Under the screw cap of a motor brush, a small part has to pass current from the brush's flexible braid to the brass guide around it. Zero is the guide's shoulder, and up is toward the cap.

The shoulder lies at the bottom of a 13 mm bore. Below it runs the brush's slot, 6.4 × 10.1 mm. The cap screws down and clamps the part on the shoulder; its thread first catches when the cap is 4.5 mm above its final place. A coil spring, 5.6 mm across, pushes up from below, and the 1.2 mm copper braid comes up through its middle to be soldered.

If the part turned with the cap, the braid would twist and break. The braid carries 3.2 A, and up to 30 A at a start. It is handled at every brush change. Two per motor make 6,000 a year.

The braid must not twist, so the contact has to be locked before the cap begins to turn it. Two ears, bent down from the plate, run in the brush's slot. They reach 4.8 mm down, and the cap's thread catches at 4.5 mm, so their tips are already in. Their corners are cut off by 1.2 mm to find the slot easily.

Across the ears it measures 9.9 mm in the 10.1 mm slot, which also centres it. They lean inward by 3°, and the spring fits between them.

The other way, two rounded wings reach out to 12.6 mm and lie on the shoulder on both sides of the slot. The cap presses them there, and the current crosses.

A 1.5 mm hole takes the braid for soldering.

C260 brass, 0.5 mm thick, bends sharply without cracking and solders well. The piece is pierced and blanked in one stroke, its ears are turned down, and it is tumbled to remove burrs.

The part in CadQuery (millimetres):

```python
"""Brush contact. The wings lie on the guide's shoulder; the pointed ears enter its slot before the cap's thread starts, and keep it from turning."""

import math

import cadquery as cq

BRUSH_W = 10
BRUSH_PLAY = 0.1
CONTACT_D, CONTACT_W, CONTACT_T, BRAID_D = 12.6, 6.8, 0.5, 1.2
EAR_W, EAR_LEG, EAR_TIP, EAR_ANGLE, EAR_R = 5.8, 4.3, 1.2, 93, 0.5  # the contact's ears run in the brush's slot
EAR_Y = (BRUSH_W - BRUSH_PLAY) / 2 - CONTACT_T - EAR_R

bend = math.radians(EAR_ANGLE)
ears = (
    cq.Workplane("YZ")
    .lineTo(EAR_Y, 0)
    .tangentArcPoint((EAR_R * math.sin(bend), EAR_R * (math.cos(bend) - 1)))
    .polarLine(EAR_LEG, -EAR_ANGLE)
    .polarLine(CONTACT_T, 90 - EAR_ANGLE)
    .polarLine(EAR_LEG, 180 - EAR_ANGLE)
    .tangentArcPoint((EAR_Y, CONTACT_T), relative=False)
    .lineTo(0, CONTACT_T)
    .close()
    .extrude(EAR_W / 2, both=True)
    .faces("<Z")
    .edges("<X or >X")
    .chamfer(EAR_TIP)
    .mirror("XZ", union=True)
)

wings = (
    cq.Workplane("XY")
    .circle(CONTACT_D / 2)
    .extrude(CONTACT_T)
    .intersect(cq.Workplane("XY").box(CONTACT_D + 1, CONTACT_W, 4 * CONTACT_T))
)

braid_hole = cq.Workplane("XY").circle(BRAID_D / 2 + 0.15).extrude(2 * CONTACT_T, both=True)

result = wings.union(ears).cut(braid_hole)
```
